One side of a robot's nodding head hangs on a bearing housing, which this bracket holds above the neck. Its foot lies on a flat stack of plates on top of a turning neck sleeve, which offers: a 30 mm pilot, four M4 threads at 15 by 15 mm from the neck's axis and a 4 mm dowel 21 mm ahead of it. The housing bolts on 30 mm to the side of that axis, with its own axis 25 mm ahead and 111 mm above the foot's underside. It has four M3 screws, 14 mm fore and aft and 21 up and down, two 4 mm dowels 19 mm fore and aft, and needs a 24 mm opening. Up to 51 mm the bracket turns inside a fixed neck of 82 mm bore. A matching bracket rises opposite, its inside bend starting 24 mm from the axis. A neck guard screws on with M3, 62 mm up and 12 ahead. Allow for a 40 N sideways shove at the housing. 100 a year.

An angle of 3 mm steel does this with one bend. Three millimetres also gives the M3 threads a full diameter in the sheet, so the housing needs no nuts. It is tumbled and zinc-plated.

Inside the neck the upright is 52 mm wide. Its corners then turn at √(30² + 26²) = 39.7 mm, which clears the 41 mm radius. Only above that, from 57 mm up, does it crank forward by 25 mm to reach the housing's axis.

The shove bends the foot where the screw holes leave 43 mm of its width: 40 N × 111 mm over 43 × 3² / 6 = 65 mm³ is 69 MPa, against a yield of 235.

The foot stops 23 mm beyond the neck's axis, 1 mm short of the opposite bracket's bend. Pilot hole and dowel holes are reamed in a jig after bending, since the bend's own tolerance would otherwise tilt or shift the head's axis. The screw holes in the foot are plain, 4.5 mm.

The part in CadQuery (millimetres):

```python
"""Bearing cheek."""

import cadquery as cq

SPINE_Y = 44  # column, neck, shoulders, ears and the seams of torso and head
GUARD_SCREW = 12, 911  # one of its screws lies so far ahead of the spine and the other behind, so that it can't swivel; their height
FRAME_T = 3  # every bend has a radius of one thickness
SEAT_HOLES = (14, 21)
PIN_PRESS = 0.02
SEAT_DOWELS = [(-19, 0), (19, 0)]
YOKE_DOWEL = (0, -21)
DOWEL_D = 4
YOKE_DOWEL_HOLE = 4.05
B6001 = (12, 28, 8)
SLEEVE_PILOT = 30
YOKE_SCREW = 15
GEAR_Z = 837
GEAR_W = 6
YOKE_W = 60
YOKE_D = 52
YOKE_KNEE = 906
PITCH_Y = 19
PITCH_Z = 960
YOKE_Z = GEAR_Z + GEAR_W
CHEEK_Z = YOKE_Z + FRAME_T
PITCH_AHEAD = SPINE_Y - PITCH_Y


def corners(x, y, x0=0, y0=0):
    return [(x0 + i * x, y0 + j * y) for i in (-1, 1) for j in (-1, 1)]


DOWEL_TIGHT = DOWEL_D - PIN_PRESS

t, half, off = FRAME_T, YOKE_D / 2, PITCH_AHEAD
z = CHEEK_Z + t
side, heel = YOKE_W / 2, 2 * t + 1 - YOKE_W / 2
knee, axis = YOKE_KNEE - z, PITCH_Z - z
top = axis + SEAT_HOLES[1] + 8

# the bent sheet, seen along y
sheet = (
    cq.Workplane("XZ")
    .moveTo(heel, 0)
    .lineTo(side - 2 * t, 0)
    .tangentArcPoint((side, 2 * t), relative=False)
    .lineTo(side, top)
    .lineTo(side - t, top)
    .lineTo(side - t, 2 * t)
    .tangentArcPoint((side - 2 * t, t), relative=False)
    .lineTo(heel, t)
    .close()
    .extrude(YOKE_D + off, both=True)
)

# its outline, seen along x: cranked forward above the neck
outline = (
    cq.Workplane("YZ")
    .polyline([
        (-half, 0),
        (-half, knee + 10),
        (off - half, axis),
        (off - half, top),
        (off + half, top),
        (off + half, axis - YOKE_D / 2),
        (half, knee),
        (half, 0),
    ])
    .close()
    .extrude(side, both=True)
    .edges("|X and (not <Z)")
    .fillet(8)
)

part = sheet.intersect(outline).edges("|Z and <X").fillet(8)

# for the neck sleeve's pilot, screws and dowel
part = (
    part.copyWorkplane(cq.Workplane("XY", origin=(0, 0, t)))
    .pushPoints([(0, 0)])
    .hole(SLEEVE_PILOT)
    .pushPoints(corners(YOKE_SCREW, YOKE_SCREW))
    .hole(4.5)
    .pushPoints([(0, -YOKE_DOWEL[1])])
    .hole(YOKE_DOWEL_HOLE)
)

# for the guard's screw and the bearing housing
part = (
    part.copyWorkplane(cq.Workplane("YZ", origin=(side, 0, 0)))
    .pushPoints([(GUARD_SCREW[0], GUARD_SCREW[1] - z)] + corners(*SEAT_HOLES, off, axis))
    .hole(3)
    .pushPoints([(off, axis)])
    .hole(B6001[1] - 4)
    .pushPoints([(off + u, axis + v) for u, v in SEAT_DOWELS])
    .hole(DOWEL_TIGHT)
)

result = part
```
